This is the front and right-hand wall of the cover on a gantry loader's carriage. Datum: x from the ram's axis, y to the rear from the beam's axis, z from the beam's top.

- Inside: motors and saddle reach y = -370 and z = -182. The ram moves up and down through the top, before y = -50.
- Outside: a fixed casing has its lip at y = -478.
- Right-hand supports end at x = 93.5, with M5 threads at (y, z) = (-98, 42), (170, 42) and (-135, 150).
- A rear hood meets the wall there too, with M5 nuts at (-20, 272) and (190, 272). It ends at y = 220.
- The left wall is a separate sheet at x = -215, from y = -400 back.
- Beam and chain pass through below z = 18, behind y = -145. A 50 mm buffer stands out to the right at (-135, -103).
- The motor and valves inside need air.
- 120 a year.

Front and right wall are one sheet of 1.5 mm DC01, laser cut and folded, so the corner that people see has no weld. The front lies at y = -450: 28 mm behind the casing's lip and well clear of the motor. Both front corners have a 15 mm inside bend. At the left a 50 mm return meets the other wall, and the weld lies round the corner.

The right wall has a notch from y = -148 to the rear, up to z = 23, which clears beam and chain by 5 mm above and at least 3 mm in front. A round bay of 29 mm radius leaves 4 mm about the buffer. Ten slanted slots, 58 x 16 mm, let the heat out high up.

The top must stay open for the ram, which would leave the long wall's edge limp. A 25 mm rim folded inwards stiffens it. Five 5.5 mm holes meet the threads and nuts.

The model, in CadQuery:

```python
"""Cover shell."""

import cadquery as cq

CLEAR = {3: 3.4, 4: 4.5, 5: 5.5, 6: 6.6, 8: 9, 10: 11, 16: 17.5}  # ISO 273, medium
CORNER = 10
SHEET = 1.5
BRACKET_T = 5
BEAM_W = 150
X_GUIDE_HIGH = 40  # size 25 profile rail
PAD_T = 10
MODULE = 2
RACK_SIZE = 24
X_RACK_BACK = -56
X_BUFFER_D = 50
COVER_X, COVER_Y, COVER_TOP, COVER_LOW, COVER_BEND, COVER_RETURN, COVER_RIM = (-215, 95), (-450, 220), 286, -190, 15, 50, 25
COVER_NOTCH_Y = -148
ROOF_Y = -50
ROOF_SCREW_Y = (-20, 190)
ROOF_SCREW_Z = 272
LOUVRE, LOUVRE_PITCH, LOUVRE_COUNT, LOUVRE_LEAN, LOUVRE_AT = (58, 16), 30, 10, 65, (50, 186)
SADDLE_T = 20
PINION_TEETH = 25
DECK_Z = 18
DECK_SCREW_Z = 42
COVER_SCREW_Y = (-98, 170)
COVER_STAY_Z = 150
BEAM_FRONT = -BEAM_W / 2
PINION_R = MODULE * PINION_TEETH / 2
RACK_DEEP = RACK_SIZE - MODULE  # from its back to its pitch line
X_LINE = X_RACK_BACK - RACK_DEEP
X_DRIVE_Z = X_LINE - PINION_R
SADDLE_BACK = BEAM_FRONT - PAD_T - X_GUIDE_HIGH
SADDLE_MIDDLE = SADDLE_BACK - SADDLE_T / 2
DECK_TOP = DECK_Z + BRACKET_T

COVER_SCREWS = [(y, DECK_SCREW_Z) for y in COVER_SCREW_Y]
ROOF_SCREWS = [(y, ROOF_SCREW_Z) for y in ROOF_SCREW_Y]
COVER_STAY = [(SADDLE_MIDDLE, COVER_STAY_Z)]


def cover_openings(side):
    """What both sides of the cover lose: the notch over the beam and the buffer, and the motor's vents."""
    y0, y1 = COVER_NOTCH_Y, COVER_Y[1] + CORNER
    z0, z1 = COVER_LOW - CORNER, DECK_TOP
    notch = (
        side.moveTo((y0 + y1) / 2, (z0 + z1) / 2)
        .rect(y1 - y0, z1 - z0)
        .extrude(-SHEET)
        .edges("|X")
        .fillet(2)
    )
    buffer = side.moveTo(SADDLE_MIDDLE, X_DRIVE_Z).circle(X_BUFFER_D / 2 + 4).extrude(-SHEET)
    vents = (
        side.center(*LOUVRE_AT)
        .rarray(LOUVRE_PITCH, LOUVRE_PITCH, LOUVRE_COUNT, 1)
        .slot2D(*LOUVRE, LOUVRE_LEAN)
        .extrude(-SHEET)
    )
    return notch.union(buffer).union(vents)


(left, right), (front, back) = COVER_X, COVER_Y
bend = COVER_BEND + SHEET
shell = (
    cq.Workplane("XY", origin=(0, 0, COVER_LOW))
    .moveTo(left, front + COVER_RETURN)
    .lineTo(left, front + bend)
    .tangentArcPoint((left + bend, front), relative=False)
    .lineTo(right - bend, front)
    .tangentArcPoint((right, front + bend), relative=False)
    .lineTo(right, back)
    .lineTo(right - SHEET, back)
    .lineTo(right - SHEET, front + bend)
    .tangentArcPoint((right - bend, front + SHEET), relative=False)
    .lineTo(left + bend, front + SHEET)
    .tangentArcPoint((left + SHEET, front + bend), relative=False)
    .lineTo(left + SHEET, front + COVER_RETURN)
    .close()
    .extrude(COVER_TOP - COVER_LOW)
)

# rim along the open top
rim_top = COVER_TOP + 3 * SHEET
rim_bend = 2 * SHEET
rim = (
    cq.Workplane("XZ", origin=(0, ROOF_Y - SHEET, 0))
    .moveTo(right, COVER_TOP - COVER_RIM)
    .lineTo(right, rim_top - rim_bend)
    .tangentArcPoint((right - rim_bend, rim_top), relative=False)
    .lineTo(right - COVER_RIM, rim_top)
    .lineTo(right - COVER_RIM, rim_top - SHEET)
    .lineTo(right - rim_bend, rim_top - SHEET)
    .tangentArcPoint((right - SHEET, rim_top - rim_bend), relative=False)
    .lineTo(right - SHEET, COVER_TOP - COVER_RIM)
    .close()
    .extrude(ROOF_Y - front - 2 * COVER_BEND)
)

side = cq.Workplane("YZ", origin=(right, 0, 0))
screws = side.pushPoints(COVER_SCREWS + ROOF_SCREWS + COVER_STAY).circle(CLEAR[5] / 2).extrude(-SHEET)

result = shell.union(rim).cut(cover_openings(side)).cut(screws)
```
